A steering ram swivels on a spherical bearing that is pushed up into its aluminium end block. Your part keeps the bearing there, and also limits how far the ram can tip.

Datum: the block's underside, heights upward. The block has a recess 56.4 mm across and 4.2 deep, then a 35 mm bore. The bearing's outer ring, 35 mm across, has its lower face at 18 and its centre at 24. Three M4 threads lie on a 45 mm circle, 120° apart.

A fixed pin rises through the middle. Its neck tapers from 29.2 mm at −2.2 to 28.4 at +4, then to 24 at +14. The ram must tip 5° freely and stop before 5.5°.

A foam washer, 36 to 48 mm across, presses on the underside, which must stay flat. Axial load is about 200 N, with salt spray. Yearly need: 600.

Two jobs meet in one ring: clamping the bearing 18 mm up its bore, and touching the pin's neck just past 5°. It is turned from 316, since spray can reach it.

A sleeve of 34.9 mm outside and 32.4 inside reaches up to the bearing's outer ring. Its flange is 56 mm across and 4 thick. The recess is 4.2 deep, so 0.2 mm stays open above the flange and the screws clamp the bearing, not the flange.

The bore opens to 33.6 mm at the mouth, in a cone that the neck lies along when the ram is fully tipped. At the mouth the gap to the neck is 2.3 mm, 24 mm below the swivel centre, and it closes at 5.2°.

The three screw holes are countersunk, so the heads lie below the face that the foam washer seals on.

The part in build123d (millimetres):

```python
"""Retainer. Holds the swivel bearing up against its shoulder."""

from collections import namedtuple
from math import cos, radians, sin, tan
from build123d import *

Z = Vector(0, 0, 1)
DRILL_POINT, SEAL_LEAD = 140, 20  # degrees: a drill's point, and a lead-in cone's slope to the axis, which this part doesn't use
Step = namedtuple("Step", "kind d depth pitch start", defaults=[0, 0])
Holes = namedtuple("Holes", "name mouths along steps")


def drilled(d, depth):
    return [Step("drill", d, depth)]


def sunk(d, start=0):
    """A countersink, or on a large bore a chamfer."""
    return [Step("sink", d, start + (d / 2 if d < 15 else 2), start=start)]


RAM_Z = 80
SWIVEL_Z = 72
GE_OD = 35
GE_RING_W = 12
RETAINER_D = 56
RETAINER_T = 4
RETAINER_BORE = 32.4
RETAINER_MOUTH = 33.6
RETAINER_PCD = 45
RETAINER_SCREWS = [(RETAINER_PCD / 2 * cos(radians(a)), RETAINER_PCD / 2 * sin(radians(a))) for a in (60, 180, 300)]
MAN_BOTTOM = -32
SWIVEL_DEPTH = SWIVEL_Z + GE_RING_W / 2 - RAM_Z - MAN_BOTTOM


def half_section(*points):
    """The section to revolve about Z, from corners (diameter, z) or (diameter, z, chamfer)."""
    spots = [Vector(p[0] / 2, p[1]) for p in points]
    outline = []
    for k, (point, spot) in enumerate(zip(points, spots)):
        neighbours = (spots[k - 1], spots[(k + 1) % len(spots)])
        outline += [spot + (n - spot).normalized() * point[2] for n in neighbours] if len(point) > 2 else [spot]
    with BuildSketch(Plane.XZ) as section:
        with BuildLine():
            Polyline(outline, close=True)
        make_face()
    return section.sketch


def hole_section(steps):
    """The half section of a stepped hole that runs along Z from z = 0."""
    with BuildSketch(Plane.XZ) as section:
        for kind, d, depth, _, start in steps:
            point = d / 2 / tan(radians(DRILL_POINT / 2)) if kind == "drill" else 0
            mouth, rim = start if kind == "groove" else -0.5, start if kind in ("sink", "lead") else depth
            throat = d / 2 - (depth - rim) * (tan(radians(SEAL_LEAD)) if kind == "lead" else 1)
            Polygon((0, mouth), (d / 2, mouth), (d / 2, rim), *[(throat, depth)] * (0.01 < throat < d / 2), (0, depth + point), align=None)
    return section.sketch


def cut_holes(table):
    for holes in table:
        section = hole_section(holes.steps)
        for mouth in holes.mouths:
            revolve(Plane(mouth, z_dir=holes.along) * section, Axis(mouth, holes.along), mode=Mode.SUBTRACT)


RETAINER_H = SWIVEL_DEPTH - GE_RING_W
RETAINER_HOLES = [Holes("screws", [(x, y, 0) for x, y in RETAINER_SCREWS], Z, drilled(4.5, RETAINER_T + 0.5) + sunk(9.2))]

with BuildPart() as part:
    revolve(half_section(
        (RETAINER_MOUTH, 0), (RETAINER_D, 0, 0.3), (RETAINER_D, RETAINER_T, 0.3), (GE_OD - 0.1, RETAINER_T),
        (GE_OD - 0.1, RETAINER_H, 0.3), (RETAINER_BORE, RETAINER_H), (RETAINER_BORE, RETAINER_T)), Axis.Z)
    cut_holes(RETAINER_HOLES)

result = part.part
```
